Eight small screws hold the tool flange to a robot's wrist, and their heads lie open round its rim. Something has to cover them against drizzle, and has to come off by hand when the wrist is serviced.

- Seat on the flange: 80 mm in diameter, 8 mm wide, running up to the seam; on its other side stands a shoulder of 82 mm.
- The heads are 5.6 mm across, centred 4 mm from the seam, flush with the seat.
- A 4 mm wide slot for a dowel runs 6.5 mm in from the seam and must be covered too.
- It can be slipped on before the seam is closed.
- No hard edge where canes rub past; winter cold.
- One per arm, 1,000 a year.

A stretched ring holds itself, needs no glue and peels off by hand. Silicone stays elastic in winter, and a plain ring is easy to compression mould.

It is moulded with a 78 mm bore and grips the 80 mm seat with 2 mm of stretch. To pass the 82 mm shoulder it only has to stretch by about 5%.

A warm arm takes part of that grip. Silicone grows about 0.25 mm per metre and degree more than the aluminium flange, which is 0.02 mm a degree on this seat. A 79.4 mm bore, with 0.6 mm of stretch, would lie loose at about 50 °C; the 78 mm bore still has 1.2 mm left at 60 °C. The outside is moulded at 80.8 mm, for a wall of 1.4 mm.

At 8 mm it fills the seat's width, but for 0.1 mm by which the stretch narrows it. That covers the screw heads with at least 1.1 mm to spare on each side, and the end of the dowel's slot with 1.4 mm. The ring is 1.4 mm thick in a seat 1 mm deep, so it stands about 0.4 mm proud and canes meet soft rubber before the flange's edge.

The model, in build123d:

```python
"""Flange band."""

import math
from types import SimpleNamespace
from build123d import *

LEAD_IN = 0.4
BAND_STRETCH, BAND_WALL = 2, 1.4  # the stretch is on the diameter, and loses 0.02 with each degree of warming
LARGE = SimpleNamespace(
    name="Large", dia=118, wall=4.5, link_wall=4.5, neck_d=116, neck_z=64, neck=80, blend=4, seam=107, slant=20, top=150,
    cap_r=53, cap_n=2.7, recess_r=37, recess_n=2.9,
    socket=106, spigot=10, socket_depth=13, band=9, seam_screw=3, seam_length=10, seam_count=16, seam_at=5,
    end_bore=111, collar=109, web_recess=86, shelf=46, shelf_t=10,
    # strain-wave reducer, size 25
    gear_d=110, gear_circle=102, gear_holes=12, gear_screw=4, ring_z=15, hat_z=34, gear_end=37, hat_pilot=88,
    spline_d=85, spline_end=12, spline_circle=77, spline_holes=16, cup_d=63, race_d=86, hub_end=18,
    module_length=30, mount_length=40, output_length=12,
    # frameless motor and its shaft
    case_d=86, stator_d=76, stator_bore=46, stack=(50, 76), winding=5, wall_z=83, lead_hole=9,
    bearing=(30, 42, 7), bearing_z=39, seal=(40, 5), hub_d=48, shaft_end=28, flats=26.5, shaft_bore=24, rotor_seat=33,
    # the front bearing's two snap rings: their thickness, and the outside and inside of the one in the plate and the one on the shaft
    snap_t=1.5, plate_ring=(43.2, 38.6), shaft_ring=(33.6, 29),
    # brake, encoders and board; the circlip is DIN 471: its groove, thickness and outside
    clutch_d=36, circlip=(26.6, 1.5, 33), ring_seat=26, brake_r=28.5, tube=(22, 17), steady=(20, 27, 4), ring_d=44.5, track_r=18.5, read_gap=1.5,
    pillar_r=33, top_pillar=15, tab=13, board_d=98, board_flat=42,
    bus_plug=(31, 13), motor_plug=37, brake_plug=(42, 148), amps=10.5, bus_amps=4.5)
SMALL = SimpleNamespace(
    name="Small", dia=84, wall=4, link_wall=3.5, neck_d=82, neck_z=52, neck=58, blend=8, seam=90, slant=26, top=130,
    cap_r=38.5, cap_n=2, recess_r=29.2, recess_n=2,
    socket=73, spigot=8, socket_depth=11, band=7.5, seam_screw=2.5, seam_length=8, seam_count=8, seam_at=4,
    end_bore=78, collar=76, web_recess=52, shelf=33, shelf_t=10,
    # strain-wave reducer, size 14
    gear_d=70, gear_circle=64, gear_holes=8, gear_screw=3, ring_z=12.5, hat_z=22, gear_end=25, hat_pilot=56,
    spline_d=50, spline_end=10, spline_circle=44, spline_holes=8, cup_d=36, race_d=50, hub_end=14,
    module_length=20, mount_length=30, output_length=12,
    # frameless motor and its shaft
    case_d=57, stator_d=50, stator_bore=30, stack=(36, 52), winding=4, wall_z=58, lead_hole=7,
    bearing=(17, 26, 5), bearing_z=26, seal=(25, 4), hub_d=31, shaft_end=16, flats=15, shaft_bore=13, rotor_seat=19.5,
    snap_t=1.2, plate_ring=(26.8, 23.3), shaft_ring=(19.6, 16.2),
    # brake, encoders and board
    clutch_d=21, circlip=(15.2, 1, 19.6), ring_seat=15, brake_r=21, tube=(12, 10), steady=(12, 18, 4), ring_d=29, track_r=11.25, read_gap=1.25,
    pillar_r=25.5, top_pillar=20, tab=15, board_d=66, board_flat=29,
    bus_plug=(22, 10.5), motor_plug=25.5, brake_plug=(27.5, 157), amps=3, bus_amps=2)
BAND_T = 1
PLATE_T = 3
REAR_WALL = 9
PLATE_LIP = 2.5
LOW_PILLAR = 15
MID_PILLAR = 10
BOARD_T = 1.6
MOTOR_RING_T = 2.5
CARRIER_T = 5
STEADY_OUT = 0.5
STAR_GAP = 0.5
STAR_T = 2
WASHER_T, LINING_T, CLUTCH_SPRING = 1, 0.5, 2.5  # the star lies between two keyed washers with friction linings, and slips if the pin drops at speed
SHIM_T = 0.5
FLANGE_BAND = 8
for j in (LARGE, SMALL):
    j.plate_end = j.gear_end + PLATE_T
    j.seal_z = j.bearing_z - PLATE_LIP - j.seal[1]
    j.bearing_end = j.bearing_z + j.bearing[2]
    j.rear = j.wall_z + REAR_WALL
    j.board = j.rear + LOW_PILLAR
    j.star = j.rear + STAR_GAP
    j.clutch_start = j.star - LINING_T - WASHER_T
    j.clutch_end = j.star + STAR_T + LINING_T + WASHER_T + CLUTCH_SPRING
    j.groove = j.clutch_end + SHIM_T
    j.motor_ring = j.board - j.read_gap - MOTOR_RING_T
    j.carrier = j.board + BOARD_T + MID_PILLAR
    j.tube_end = j.carrier - STEADY_OUT + j.steady[2]
    j.bracket = j.carrier + CARRIER_T
    j.lip = j.bearing[1] - 3.5  # a housing's shoulder, which touches the outer ring only
    j.lead_z = j.stack[1] + j.winding / 2
    j.gear_angles = [360 * (k + 0.5) / j.gear_holes for k in range(j.gear_holes)]
    j.module_angles = j.gear_angles[1::4]  # these screws hold the drive module together
    j.mount_angles = [a for a in j.gear_angles if a not in j.module_angles]  # and these hold it in its housing
    j.spline_angles = [360 * (k + 0.5) / j.spline_holes for k in range(j.spline_holes)]


def turned(start, outside, inside=(), edge=LEAD_IN):
    """Half section (r, z) of a turned piece from its steps (diameter, up to z), with every outer corner chamfered."""
    def stairs(steps):
        levels = [start, *(z for _, z in steps)]
        return [(d / 2, z) for (d, _), low, high in zip(steps, levels, levels[1:]) for z in (low, high)]

    corners = stairs(outside) + stairs(inside or [(0, outside[-1][1])])[::-1]
    points = []
    for before, p, after in zip(corners[-1:] + corners, corners, corners[1:] + corners[:1]):
        a, b = math.dist(before, p), math.dist(p, after)
        convex = (p[0] - before[0]) * (after[1] - p[1]) - (p[1] - before[1]) * (after[0] - p[0]) > 0
        if edge and convex and p[0] > 0 and min(a, b) > 2.2 * edge:
            points += [tuple(u + (v - u) * edge / far for u, v in zip(p, q)) for q, far in ((before, a), (after, b))]
        else:
            points.append(p)
    return points


def outline(points, plane=Plane.XZ):
    """A face through the points. A point in a list of its own is the middle of an arc."""
    with BuildSketch(plane) as sketch:
        with BuildLine():
            for before, p, after in zip(points[-1:] + points, points, points[1:] + points[:1]):
                if isinstance(p, list):
                    ThreePointArc(before, p[0], after)
                elif not isinstance(after, list):
                    Line(p, after)
        make_face()
    return sketch.sketch


def make_round(profile):
    with BuildPart() as piece:
        revolve(outline(profile), Axis.Z)
    return piece.part


def make_ring(outer, bore, height, edge=0):
    return make_round(turned(0, [(outer, height)], [(bore, height)], edge))


def seat_d(j):
    return j.neck_d - 2 * BAND_T


j = SMALL
width = FLANGE_BAND

bore = seat_d(j) - BAND_STRETCH

result = make_ring(bore + 2 * BAND_WALL, bore, width)
```
